- Back half of the insulating housing of an 800 A window current transformer; 20,000 a year, V-0, −5 to +50 °C.
- Datum: window axis in the parting plane; y up, z backwards. Sizes in mm.
- Window: bars 60 × 20 and 50 × 10, cable 50. Bar at 720 V; 12 creepage to the coil.
- Coil: bore 74, outside 98.8, back at z 18.8; 3 thick foam behind, squeezed to 2.
- Front half: 1.1 skins, with room behind them 2 deep at the rim, 12.3 round the window. Its 2.5 tapping screws, at x ±47, y 52.5 and −36.7, reach z 7.
- Terminals: 8 square, x ±14; 6.5 necks from y 59.2 to 61.6; 1.2 Nm.
- Terminal cover: rim at y 61.5, inside 46.3 × 13; catch eye 4 × 3 from y 64; seal holes x ±27.3, y 63.2.
- M4 bar screw, head 7, behind the back face: 250 N upwards.
- Foot tongues 9.8 × 3 × 11, x ±41, undersides y −47.2.

The shell must insulate, carry a clamp screw and hold a catch, so I mould it in V-0 polycarbonate, drawn along the window's axis, with 2.2 mm walls.

Creepage shapes the window. A sleeve runs 12 mm into the front half, over its 1.1 mm skin, which makes the path about 14 mm. At the rim a 2 mm lip is enough.

The clamp screw gets a lug 10.3 × 6 mm at its root. Its hole is 3.7 mm from the face, so a 7 mm head just clears. The root sees 250 × 3.7 / 61.8 = 15 MPa, and three ribs back the wall there.

Pocket walls 8.2 mm apart stop the terminals turning. Crush ribs 7.92 mm apart grip them before the case is closed.

On the deck, two guides and a partition lead the cover on. The partition's barb holds at 45 degrees, which draws the cover down yet lets a firm pull free it. Solid posts at each end take the seal wire.

The model, in CadQuery:

```python
"""Rear shell."""

import cadquery as cq
from math import radians, tan

case_w, case_h, shell_d = 105, 112, 23
axis_h = 54  # the window's axis above the base
corner_r, edge_r = 5, 1.5
wall, root_r = 2.2, 0.6
draft_angle, pin_draft = 1, 0.5
seam_gap = 0.3
skin, lip_h, lip_play, lip_taper = 1.1, 2, 0.15, 8  # lap joint behind the seam
tunnel_wall, sleeve_h, sleeve_lead_in = 2.5, 12, 3  # the tunnel's halves telescope, for 14 of creepage from bar to coil
top = case_h - axis_h
window_d = 52.5  # passes a 50 cable
slot_w, slot_h = 64.7, 20.5
step_w, step_h = 54.5, 2  # seat of a flat bar 50 x 10
field_w, field_h, field_rise, field_x, field_y = 11, 16, 0.3, 23, 31
lug_w, lug_h, lug_l, lug_y = 10.3, 6, 7.5, 33.8
lug_hole_out, lug_lead_in, lug_root_r = 3.7, 0.25, 1  # tapped M4 for the bar screw
foot_w, foot_h, foot_x, foot_y = 10.2, 3.4, 41, -45.5
foot_depth, rib_t = 12, 1.2
foot_places = [(-foot_x, foot_y), (foot_x, foot_y)]
rib_lines = [(90, -4.4), (90, 0), (90, 4.4), (240, 0), (300, 0)]  # angle and offset: ribs centre the coil, the upper three back the lug
rib_play, rib_ramp = 0.5, 2.5
well_d, screw_x, screw_top, screw_bottom = 6, 47, 52.5, -36.7
boss_d = 9
pilot_end = 6
pilot_d = 2.1
screw_places = [(side * screw_x, y) for y in (screw_top, screw_bottom) for side in (-1, 1)]
plinth_w, plinth_d, plinth_h = 50.5, 16.6, 3.5
deck = top + plinth_h
seal_x, seal_h, seal_d = 27.3, 1.7, 1.4
post_x, post_d, post_h, post_r = 29, 5, 4.4, 1.1
cover_w, cover_d, cover_h, cover_r = 49.5, 16.2, 17.5, 1
cover_wall = 1.6
cover_play = 0.2
eye_up = 2.5
barb_w, barb_out, barb_land, barb_lead, barb_preload = 2.8, 0.7, 0.4, 30, 0.2  # the preload keeps the cover's spring tab, which has the catch eye in it, bent out by 0.2
tab_inside = cover_d / 2 - cover_wall - eye_up * tan(radians(draft_angle))
partition_t, guide_x, guide_t, guide_h = 3, 22.7, 3, 14.5
guide_play, guide_bevel, guide_chamfer = 0.1, 1.5, 2.5
terminal_x = 14
terminal_w = 8
terminal_l = 13
neck_d, terminal_play, pocket_h, pocket_t = 6.5, 0.1, 5, 2.2
pocket_lead_in, crush_r, crush = 0.5, 0.8, 0.04  # crush ribs in the rear shell grip the body, the shells' notches the neck
thread_d = 4
notch_r = neck_d / 2 - crush
pocket_w = terminal_w + 2 * terminal_play
core_id = 83
core_od = 92
cap_wall = 0.7
cap_play = 0.4
winding_in = 3.1
wrap_t = 0.3
core_r, core_build = (core_od + core_id) / 4, (core_od - core_id) / 2
cap_half = core_build / 2 + cap_play + cap_wall
winding_ir = core_r - cap_half - winding_in
SIDES = (-1, 1)


def drafted(width, height, start, end, angle=draft_angle, places=((0, 0),), r=0):
    """Prisms that have the given sizes at z = start and narrow toward z = end; a negative angle widens them."""
    if angle < 0:  # drawn from the wide end, which keeps sharp corners sharp
        grow = abs(end - start) * tan(radians(-angle))
        return drafted(width + 2 * grow, height + 2 * grow, end, start, -angle, places, r + grow if r else 0)
    outline = cq.Sketch().rect(width, height)
    if r:
        outline = outline.vertices().fillet(r)
    return (
        cq.Workplane("XY", origin=(0, 0, start))
        .pushPoints(list(places))
        .placeSketch(outline)
        .extrude(end - start, taper=angle)
    )


def drafted_circles(diameter, start, end, angle=draft_angle, places=((0, 0),)):
    """Round pins, drafted like the prisms."""
    if angle < 0:
        grow = abs(end - start) * tan(radians(-angle))
        return drafted_circles(diameter + 2 * grow, end, start, -angle, places)
    return (
        cq.Workplane("XY", origin=(0, 0, start))
        .pushPoints(list(places))
        .circle(diameter / 2)
        .extrude(end - start, taper=angle)
    )


def case_prism(inset, start, end, angle=draft_angle):
    return drafted(
        case_w - 2 * inset, case_h - 2 * inset, start, end, angle, [(0, case_h / 2 - axis_h)], corner_r - inset
    )


def window_prism(start, end, angle, grow=0):
    return (
        drafted_circles(window_d + 2 * grow, start, end, angle)
        .union(drafted(slot_w + 2 * grow, slot_h + 2 * grow, start, end, angle, r=grow))
        .union(drafted(step_w + 2 * grow, 2 * (step_h + grow), start, end, angle, [(0, -slot_h / 2)], grow))
    )


def shell_room():
    """The hollow of a shell, round the window's tunnel and the housings of the foot pockets."""
    floor = shell_d - wall
    return (
        case_prism(wall, 0, floor)
        .union(drafted(plinth_w - 2 * wall, 2 * plinth_h, 0, plinth_d / 2 - wall, places=[(0, top - wall)]))
        .cut(window_prism(0, floor, -pin_draft, tunnel_wall))
        .cut(
            drafted(
                foot_w + 2 * rib_t, foot_h + 2 * rib_t, floor, shell_d - foot_depth - rib_t, pin_draft, foot_places
            )
        )
        .faces(">Z")
        .edges()
        .fillet(root_r)
    )


def lap_zone(inset):
    """What lies behind the skin of the case and of the plinth, clear of the terminals and the window."""
    start, end = seam_gap / 2, -lip_h
    terminals = [(side * terminal_x, deck) for side in SIDES]
    return (
        case_prism(inset, start, end, lip_taper)
        .union(drafted(plinth_w - 2 * inset, 2 * plinth_h, start, end, lip_taper, [(0, top - inset)]))
        .cut(
            drafted(
                pocket_w + 2 * (inset - skin - lip_play), 2 * terminal_l, start, end, -lip_taper, terminals
            )
        )
        .cut(drafted_circles(2 * core_r, start, end, -lip_taper))
    )


def seal_posts():
    """Two solid posts, each with a hole for the seal wire."""
    inside = cover_w / 2 + cover_play
    hole = cq.Workplane("XY", origin=(seal_x, deck + seal_h, 0)).circle(seal_d / 2).extrude(post_d / 2)
    return (
        cq.Workplane("XY", origin=(inside, top - 1, 0))
        .box(post_x - inside, 1 + plinth_h + post_h, post_d / 2, centered=False)
        .edges("|Z and >Y")
        .fillet(post_r)
        .cut(hole)
        .mirror("YZ", (0, 0, 0), union=True)
    )


def cover_guide(prism, play):
    """An upright that follows the draft of the cover's long walls, bevelled to lead it on."""
    profile = (
        cq.Sketch()
        .trapezoid(cover_d - 2 * (cover_wall + play), guide_h + 1, 90 - draft_angle)
        .vertices(">Y")
        .chamfer(guide_chamfer)
    )
    upright = (
        cq.Workplane("ZY", origin=(0, deck - 1 + (guide_h + 1) / 2, 0))
        .placeSketch(profile)
        .extrude(cover_w, both=True)
    )
    return prism.intersect(upright)


def cover_guides():
    """A guide at each end of the deck, and between the terminals a partition against which the catch draws the cover."""
    inner = guide_x - guide_t
    ends = (
        cq.Workplane("XY", origin=(0, deck, 0))
        .polyline(
            [
                (inner, -1),
                (guide_x, -1),
                (guide_x, guide_h - guide_chamfer),
                (guide_x - guide_bevel, guide_h),
                (inner, guide_h),
            ]
        )
        .close()
        .extrude(cover_d / 2, taper=pin_draft)
        .mirror("YZ", (0, 0, 0), union=True)
    )
    partition = drafted(partition_t, 2 * cover_h, 0, cover_d / 2, pin_draft, [(0, deck)])
    return cover_guide(ends, guide_play).union(cover_guide(partition, guide_play / 2))


def coil_ribs(rib_top):
    """Round-nosed ribs on the tunnel, ramped so that the coil slides over them."""
    root, tip, floor = window_d / 2 + skin, winding_ir - wrap_t - rib_play, shell_d - wall
    ribs = cq.Workplane("XY")
    for angle, aside in rib_lines:
        ribs = ribs.union(
            cq.Workplane("XY", origin=(0, 0, floor))
            .center((((root + tip) / 2) ** 2 - aside**2) ** 0.5, aside)
            .slot2D(tip - root, rib_t)
            .extrude(rib_top - floor, taper=pin_draft)
            .rotate((0, 0, 0), (0, 0, 1), angle)
        )
    ramp = (
        cq.Workplane("XY", origin=(0, 0, rib_top))
        .circle(tip + rib_play)
        .extrude(shell_d)
        .faces("<Z")
        .edges()
        .chamfer(rib_ramp)
    )
    return ribs.intersect(ramp)


def pocket_walls(end):
    """The walls that keep the terminals from turning, under the case's top and under the deck."""
    places = [side * terminal_x + hand * (pocket_w + pocket_t) / 2 for side in SIDES for hand in SIDES]
    walls = cq.Workplane("XY")
    for roof, root in ((top, shell_d - wall), (deck, plinth_d / 2 - wall)):
        high, low = roof - skin, deck - wall - pocket_h
        walls = walls.union(
            drafted(pocket_t, high - low, root + skin, end, pin_draft, [(x, (high + low) / 2) for x in places])
        )
    return walls


def deck_bevels():
    """What is taken off the deck's edges to lead them into each terminal's groove."""
    bevels = (
        cq.Workplane("YZ")
        .pushPoints([(y, seam_gap / 2) for y in (deck, deck - wall)])
        .polygon(4, pocket_lead_in * 2**0.5)
        .extrude(pocket_w / 2, both=True)
    )
    return bevels.translate((-terminal_x, 0, 0)).union(bevels.translate((terminal_x, 0, 0)))


def shell(well_floor, rib_top, walls, lug_hole_d):
    """What the two shells have in common; the rear one repeats the front's face."""
    # tray, lug, plinth and window
    lug = (
        drafted(lug_w, lug_h, shell_d, shell_d + lug_l, places=[(0, lug_y)])
        .edges("not #Z")
        .fillet(root_r)
    )
    lug_root = cq.selectors.BoxSelector(
        (-lug_w, lug_y - lug_h, shell_d - 0.1), (lug_w, lug_y + lug_h, shell_d + 0.1)
    )
    lug_face = cq.Workplane("ZX", origin=(0, lug_y + lug_h / 2, shell_d + lug_hole_out))
    plinth = (
        drafted(plinth_w, 2 * plinth_h, 0, plinth_d / 2, places=[(0, top)])
        .faces(">Z")
        .edges("|Y")
        .fillet(cover_r)
    )
    part = case_prism(0, 0, shell_d).faces(">Z").edges().fillet(edge_r)
    part = part.union(lug).edges(lug_root).fillet(lug_root_r)
    part = part.copyWorkplane(lug_face).cskHole(lug_hole_d, thread_d + 2 * lug_lead_in, 90, depth=lug_h + 1)
    part = part.union(plinth).cut(shell_room()).cut(window_prism(0, shell_d, -draft_angle))

    # sealing posts and the cover's guides
    part = part.union(seal_posts()).union(cover_guides())

    # corner bosses, foot pockets and coil ribs
    part = (
        part.union(drafted_circles(boss_d, shell_d - wall, 0, pin_draft, screw_places))
        .cut(drafted_circles(well_d, shell_d, well_floor, pin_draft, screw_places))
        .cut(drafted(foot_w, foot_h, shell_d, shell_d - foot_depth, pin_draft, foot_places))
        .union(coil_ribs(rib_top))
    )

    # terminal pockets and neck notches
    notches = (
        cq.Workplane("XZ", origin=(0, deck - wall / 2, 0))
        .pushPoints([(side * terminal_x, 0) for side in SIDES])
        .circle(notch_r)
        .extrude(wall, both=True)
    )
    part = part.union(walls).cut(notches).cut(deck_bevels())

    # raised fields
    fields = (
        cq.Workplane("XY", origin=(0, 0, shell_d))
        .pushPoints([(side * field_x, field_y) for side in SIDES])
        .rect(field_w, field_h)
        .extrude(field_rise)
    )
    return part.union(fields).cut(cq.Workplane("XY").box(2 * case_w, 2 * case_h, seam_gap))


lug_hole_d = thread_d

tray = shell(pilot_end, sleeve_h / 2, pocket_walls(0), lug_hole_d)

# rim, deck, bosses and pocket walls go on into the front shell's rebate
lip = (
    cq.Workplane("XY")
    .newObject(tray.faces("<Z").vals())
    .extrude(-(lip_h + seam_gap / 2))
    .intersect(lap_zone(skin + lip_play))
)

# slides over the front shell's half of the tunnel
sleeve = (
    window_prism(seam_gap / 2, -sleeve_h, pin_draft, tunnel_wall + seam_gap / 2 * tan(radians(pin_draft)))
    .cut(window_prism(seam_gap / 2, -sleeve_h, -draft_angle, skin + lip_play))
    .cut(window_prism(sleeve_lead_in - sleeve_h, -sleeve_h, -lip_taper, skin + lip_play))
)

rib_x = terminal_w / 2 - crush + crush_r
crush_ribs = (
    cq.Workplane("XY", origin=(0, 0, -lip_h))
    .pushPoints(
        [(side * terminal_x + hand * rib_x, deck - wall - pocket_h / 2) for side in SIDES for hand in SIDES]
    )
    .circle(crush_r)
    .extrude(lip_h + plinth_d / 2 - skin)
    .faces("<Z")
    .edges()
    .chamfer(pocket_lead_in)
)

# the barb holds at 45 degrees, so that it draws the cover down and a pull frees it
back = barb_out + cover_play
tip = barb_out - barb_preload
barb = (
    cq.Workplane("YZ", origin=(0, deck + eye_up + tip, tab_inside + barb_out))
    .polyline([(-back, -back), (barb_land + back / tan(radians(barb_lead)), -back), (barb_land, 0), (0, 0)])
    .close()
    .extrude(barb_w / 2, both=True)
)

result = (
    tray.union(lip)
    .union(sleeve)
    .union(crush_ribs)
    .union(barb)
    .cut(drafted_circles(pilot_d, -lip_h, pilot_end, pin_draft / 2, screw_places))
)
```
